Lower main plate in the body of a four-rotor flying crane, used outdoors. Datum: body axis, x to the nose.
- Four arms at 45° to x. Clamps 170 wide at radii 130 and 432: M8 bolts ±73 across, M6 on the arm's line. Webs: M5 screws at 155 and 407, 6 mm dowels at 231 and 331, all ±74 across.
- Dome flange, an oval of 1,270 × 830: sixteen M5 on a 1,246 × 806 ellipse, at parameters 10, 30, 72 and 84° in each quarter.
- M4 for a tray: x 285 and 495, y ±110. M5 for batteries: x −285 ±22 and ±50, y ±110; switch panel: x −471, y ±26; fuel blocks: x ±42, y ±299.
- G3/8 vent at (−85, 290); 7.1 mm pivot at (0, −132).
- Open: 180 mm round the axis for a sling; 135 × 170 at x −285 for batteries in their cradle.
- Arm bending pulls 40 kN across the centre along both arm lines.
- Ten a year.

The 40 kN along each arm line decides the centre. I leave a ring at least 55 mm wide round a 190 mm hole. Cut between two arms, its two sides carry 40 × √2 = 57 kN in 5 mm plate. Through the 7.2 mm pivot hole that is 57,000 / ((2 × 55 − 7.2) × 5) = 111 MPa. The hole's edge sees a few times that, so I choose 7075-T6.

Full bands 170 mm wide run under the arms, with 90 mm windows between the clamp and web holes. Elsewhere the plate only carries equipment, so it shrinks to a 33 mm rim under the dome's flange, ribs 24 mm wide for tray and batteries, and pads for the fuel blocks and the switch panel. Window corners have 12 mm radii.

A water jet cuts the whole outline in one setting without tooling. A laser's heat would leave fine cracks in the edges of 7075, and the ring's edges carry the highest pull. The small fixings are tapped straight into the plate, which saves nuts in places that are hard to reach. The web dowels carry shear, so their holes are reamed to 5.98 mm for a press fit, through plate and web at once.

The part in FreeCAD (millimetres):

```python
"""Floor plate."""

import FreeCAD as App
import Part
from FreeCAD import Vector
from math import cos, pi, radians, sin, sqrt

ARMS = {"right": 0, "far": 90, "left": 180, "near": 270}
NOSE = -45  # the oval body points between the near and the right arm
CLEAR = {3: 3.4, 4: 4.5, 5: 5.5, 6: 6.6, 8: 9}
G38 = (16.662, 1.337, 15.25)
DOWEL_D = 6
CLAMP_W = 170
CLAMP_BOLT_Y = 73
ROOT_CLAMPS = (130, 432)
WEB_Y = 74
WEB_X = sum(ROOT_CLAMPS) / 2
WEB_SCREW_X = 126
WEB_DOWEL_X = 50
WEB_DOWEL_HOLE = DOWEL_D - 0.02  # hardened dowels, pressed through plate and web, carry the shear
BODY_ARMS = [angle - NOSE for angle in ARMS.values()]
PLATE_T = 5
OVAL_A, OVAL_B, RIM_W = 635, 415, 33
RIB_Y, RIB_W, WINDOW_R = 110, 24, 12
BAND_WINDOWS, BAND_WINDOW_W = ((200, 76), (358, 96)), 90  # middle and length along each arm
HOOK_WAY_D = 190
HOOK_RING_D = 300
SHUTTER_PIVOT = 132
PIVOT_HOLE = 7.2
RIM_EDGE = 12
RIM_SCREWS = [(sx * (OVAL_A - RIM_EDGE) * cos(radians(t)), sy * (OVAL_B - RIM_EDGE) * sin(radians(t)))
              for t in (10, 30, 72, 84) for sx in (1, -1) for sy in (1, -1)]
PANEL_X = -436
PANEL_FOOT = 47
PANEL_SCREWS = ((26, 35), (-26, 35))
MANIFOLD = (100, 30, 35)
MANIFOLD_Y = 290
MANIFOLD_SCREWS = ((42, 9), (-42, 9))
VENT_AT = (-85, MANIFOLD_Y)
TRAY_X = 390
TRAY_MOUNT_X = 105
TRAY_MOUNTS = [(x, y) for x in (TRAY_MOUNT_X, -TRAY_MOUNT_X) for y in (RIB_Y, -RIB_Y)]
PACK_X = -285
STRAP_SCREWS, CRADLE_SCREWS = ([(x, y) for x in (apart, -apart) for y in (RIB_Y, -RIB_Y)] for apart in (22, 50))


def polar(radius, angles):
    return [(radius * cos(radians(a)), radius * sin(radians(a))) for a in angles]


def turned_by(points, angle):
    turn = App.Rotation(Vector(0, 0, 1), angle)
    return [tuple(turn.multVec(Vector(x, y, 0)))[:2] for x, y in points]


def on_arms(along, across):
    """The same places to both sides of each arm, on a centre plate."""
    return [p for angle in BODY_ARMS for p in turned_by([(x, y) for x in along for y in (across, -across)], angle)]


ROOT_BOLTS = on_arms(ROOT_CLAMPS, CLAMP_BOLT_Y)
WEB_SCREWS, WEB_DOWELS = (on_arms((WEB_X - x, WEB_X + x), WEB_Y) for x in (WEB_SCREW_X, WEB_DOWEL_X))
CLAMP_SCREWS = [p for angle in BODY_ARMS for x in ROOT_CLAMPS for p in polar(x, [angle])]
PIVOT_AT = (0, -SHUTTER_PIVOT)
FLOOR_M4 = [(TRAY_X + x, y) for x, y in TRAY_MOUNTS]
FLOOR_M5 = [*RIM_SCREWS, *[(PACK_X + x, y) for x, y in (*STRAP_SCREWS, *CRADLE_SCREWS)], *[(PANEL_X - y, x) for x, y in PANEL_SCREWS],
            *[(x, side * (MANIFOLD_Y + y)) for x, y in MANIFOLD_SCREWS for side in (1, -1)]]

# A window's sides run counterclockwise: the rim, the hook ring, or a straight
# side as the angle of its outward normal and its distance from the origin.
RIM, RING = "rim", "ring"
WINDOW_OVAL = Part.Ellipse(Vector(0, 0, 0), OVAL_A - RIM_W, OVAL_B - RIM_W)


def hole(diameter, place):
    return Part.makeCylinder(diameter / 2, PLATE_T + 2, Vector(place[0], place[1], -1))


def band_cutouts():
    """Windows and screw holes where an arm lies on a centre plate."""
    cutouts = []
    for middle, length in BAND_WINDOWS:
        box = Part.makeBox(length, BAND_WINDOW_W, PLATE_T + 2, Vector(middle - length / 2, -BAND_WINDOW_W / 2, -1))
        upright = [e for e in box.Edges if e.BoundBox.ZLength > PLATE_T]
        window = box.makeFillet(WINDOW_R, upright)
        cutouts += [window.rotated(Vector(0, 0, 0), Vector(0, 0, 1), angle) for angle in BODY_ARMS]
    for size, places in ((8, ROOT_BOLTS), (5, WEB_SCREWS)):
        cutouts += [hole(CLEAR[size], place) for place in places]
    return cutouts


def direction(angle):
    return Vector(cos(radians(angle)), sin(radians(angle)), 0)


def inside_rim(point):
    """Whether a corner rounding centred here stays clear of the rim."""
    if (point.x / (OVAL_A - RIM_W)) ** 2 + (point.y / (OVAL_B - RIM_W)) ** 2 >= 1:
        return False
    return point.distanceToPoint(foot(RIM, point)) > WINDOW_R


def foot(side, centre):
    """Where a corner rounding touches a side."""
    if side == RIM:
        return WINDOW_OVAL.value(WINDOW_OVAL.parameter(centre))
    if side == RING:
        return centre * (HOOK_RING_D / 2 / centre.Length)
    return centre + direction(side[0]) * WINDOW_R


def corner(before, after):
    """Centre of the rounding between two sides, at least one of them straight."""
    if before in (RIM, RING):
        straight, other, way = after, before, -1
    else:
        straight, other, way = before, after, 1
    angle, distance = straight
    start = direction(angle) * (distance - WINDOW_R)
    along = direction(angle + 90)
    if other == RING:
        travel = -way * sqrt((HOOK_RING_D / 2 + WINDOW_R) ** 2 - (distance - WINDOW_R) ** 2)
    elif other == RIM:
        low, high = 0.0, float(OVAL_A)
        for _ in range(60):
            half = (low + high) / 2
            if inside_rim(start + along * (way * half)):
                low = half
            else:
                high = half
        travel = way * low
    else:
        normal = direction(other[0])
        travel = (other[1] - WINDOW_R - start.dot(normal)) / along.dot(normal)
    return start + along * travel


def floor_window(*sides):
    """A window between rim, ribs and bands, with rounded corners."""
    centres = [corner(sides[i - 1], side) for i, side in enumerate(sides)]
    edges = []
    for i, side in enumerate(sides):
        following = (i + 1) % len(sides)
        centre = centres[following]
        start, end = foot(side, centres[i]), foot(side, centre)
        if side == RIM:
            first, last = WINDOW_OVAL.parameter(start), WINDOW_OVAL.parameter(end)
            spans = [(first, last)] if first < last else [(first, 2 * pi), (0, last)]
            edges += [Part.ArcOfEllipse(WINDOW_OVAL, u, v).toShape() for u, v in spans]
        elif side == RING:
            middle = start + end
            edges.append(Part.Arc(start, middle * (HOOK_RING_D / 2 / middle.Length), end).toShape())
        else:
            edges.append(Part.LineSegment(start, end).toShape())
        next_start = foot(sides[following], centre)
        outward = (end - centre) + (next_start - centre)
        edges.append(Part.Arc(end, centre + outward * (WINDOW_R / outward.Length), next_start).toShape())
    face = Part.Face(Part.Wire(edges))
    face.translate(Vector(0, 0, -1))
    return face.extrude(Vector(0, 0, PLATE_T + 2))


def floor_windows():
    band = -CLAMP_W / 2
    rib_in, rib_out = RIB_Y - RIB_W / 2, RIB_Y + RIB_W / 2
    manifold_in, manifold_out = MANIFOLD_Y - MANIFOLD[1] / 2, MANIFOLD_Y + MANIFOLD[1] / 2
    # between the ribs: right, then left, to both sides of the panel foot
    between = [
        floor_window((270, rib_in), RIM, (90, rib_in), (135, band), RING, (225, band)),
        floor_window((270, rib_in), (315, band), RING, (45, band), (90, rib_in), (180, -PANEL_X)),
        floor_window((270, rib_in), (0, PANEL_X - PANEL_FOOT), (90, rib_in), RIM),
    ]
    # beyond the ribs, and to both sides of the manifold
    beyond = floor_window((270, -rib_out), RIM, (135, band))
    far = [
        beyond,
        beyond.mirror(Vector(0, 0, 0), Vector(1, 0, 0)),
        floor_window((270, -manifold_out), (315, band), RIM, (225, band)),
        floor_window((315, band), (90, manifold_in), (225, band), RING),
    ]
    near = [window.mirror(Vector(0, 0, 0), Vector(0, 1, 0)) for window in far]
    return between + far + near


oval = Part.Ellipse(Vector(0, 0, 0), OVAL_A, OVAL_B).toShape()
plate = Part.Face(Part.Wire([oval])).extrude(Vector(0, 0, PLATE_T))

cutouts = floor_windows() + band_cutouts()
cutouts.append(hole(HOOK_WAY_D, (0, 0)))
cutouts += [hole(CLEAR[6], place) for place in CLAMP_SCREWS]
for size, places in ((4, FLOOR_M4), (5, FLOOR_M5), (WEB_DOWEL_HOLE, WEB_DOWELS), (G38[0], [VENT_AT]), (PIVOT_HOLE, [PIVOT_AT])):
    cutouts += [hole(size, place) for place in places]

result = plate.cut(cutouts)
Part.show(result)
```
